- This is the air-driven body of a finger joint in a soft robotic hand.
- Datum: middle of the joint's length, on the gripping face; y toward the back, z toward the tip.
- It fills 15.5 mm between two silicone-faced links of 21 × 16 mm section and is bonded to both.
- Gripping side: a separate layer that cannot stretch closes the joint up to y 3.2, with a raised middle up to y 4. The joint bends about the gripping face, y = 0.
- Air: 48 kPa working, 52 kPa at the relief valve. It enters from the lower link, which has a socket 5 mm across and 5 mm deep at y 8.3; at the finger's root a 3.2 mm tube is pushed in directly.
- Duty: about 0.09 N m held straight, about 75 degrees when free, and it must straighten by itself when vented.
- Swollen width at most 26 mm, because of the next finger.
- 50 a year.

Straightening without a spring calls for rubber, so the body is platinum-cure silicone, Shore 30A. It is cast open on the gripping side, where the blades that form the chambers draw out.

Three chambers, 1.8 mm thick, are linked by a channel along the gripping side. Above the closing layer they show 202 square mm to the air. At 0.048 MPa that is 9.7 N, and at 9.3 mm from the hinge it gives 0.09 N m.

Two slits, 1 mm wide and 8 mm deep, separate the chambers from the back. The walls beside them, 1.4 mm thick, bulge and push each other apart, so the back need not stretch as one skin. The slits' depth sets the curl, about 78 degrees by estimate. Their roots are round.

Sides and back are 1 mm thick and the bonded ends 1.2 mm. The stub fills its socket, and its 2.8 mm bore grips a 3.2 mm tube. Torque, curl and swelling need a bench test.

The model, in CadQuery:

```python
"""Straight actuator."""

import cadquery as cq

FINGER_W = 21
FINGER_D = 16
BACK_R = 5
JOINT_L = 15.5
LAYER_T, CHANNEL_H = 4, 1.5
RIM_Y = 3.2  # the actuator's rim is bonded on a ledge of the closing layer and round its raised middle
SLIT_DEPTH = 8
CHAMBERS, CHAMBER_T, SLIT_W, END_WALL, SIDE_WALL = 3, 1.8, 1, 1.2, 1
CHAMBER_PITCH = (JOINT_L - 2 * END_WALL - CHAMBER_T) / (CHAMBERS - 1)
CHAMBER_AT = [(k - (CHAMBERS - 1) / 2) * CHAMBER_PITCH for k in range(CHAMBERS)]
STUB_Y, STUB_D, STUB_BORE, STUB_L = 8.3, 5, 2.8, 5  # the bore grips its tube by an eighth
INLET_DEPTH = END_WALL + CHAMBER_T / 2
STUB_ROOT = (0, STUB_Y, -JOINT_L / 2)


def finger_block(length, inset=0.0):
    """A length of the digit behind the rim, drawn in by inset at the sides and back."""
    return (
        cq.Workplane("XY", origin=(0, RIM_Y, 0))
        .box(FINGER_W - 2 * inset, FINGER_D - inset - RIM_Y, length, centered=(True, False, True))
        .edges("|Z and >Y")
        .fillet(BACK_R - inset)
    )


def chamber_room():
    """Three chambers and the channel that links them."""
    room = cq.Workplane("XY", origin=(0, RIM_Y, 0)).box(
        FINGER_W - 2 * SIDE_WALL,
        LAYER_T + CHANNEL_H - RIM_Y,
        2 * CHAMBER_AT[-1],
        centered=(True, False, True),
    )
    for z in CHAMBER_AT:
        room = room.union(finger_block(CHAMBER_T, SIDE_WALL).translate((0, 0, z)))
    return room


def actuator_form(slit_depth):
    slits = (  # slits, with round roots
        cq.Workplane("YZ")
        .pushPoints([(FINGER_D, z + CHAMBER_PITCH / 2) for z in CHAMBER_AT[:-1]])
        .slot2D(2 * slit_depth, SLIT_W)
        .extrude(FINGER_W, both=True)
    )
    stub = cq.Workplane("XY", origin=STUB_ROOT).circle(STUB_D / 2).extrude(-STUB_L)
    return finger_block(JOINT_L).cut(slits).union(stub)


inlet = (
    cq.Workplane("XY", origin=STUB_ROOT)
    .workplane(offset=INLET_DEPTH)
    .circle(STUB_BORE / 2)
    .extrude(-(INLET_DEPTH + STUB_L))
)

result = actuator_form(SLIT_DEPTH).cut(chamber_room()).cut(inlet)
```
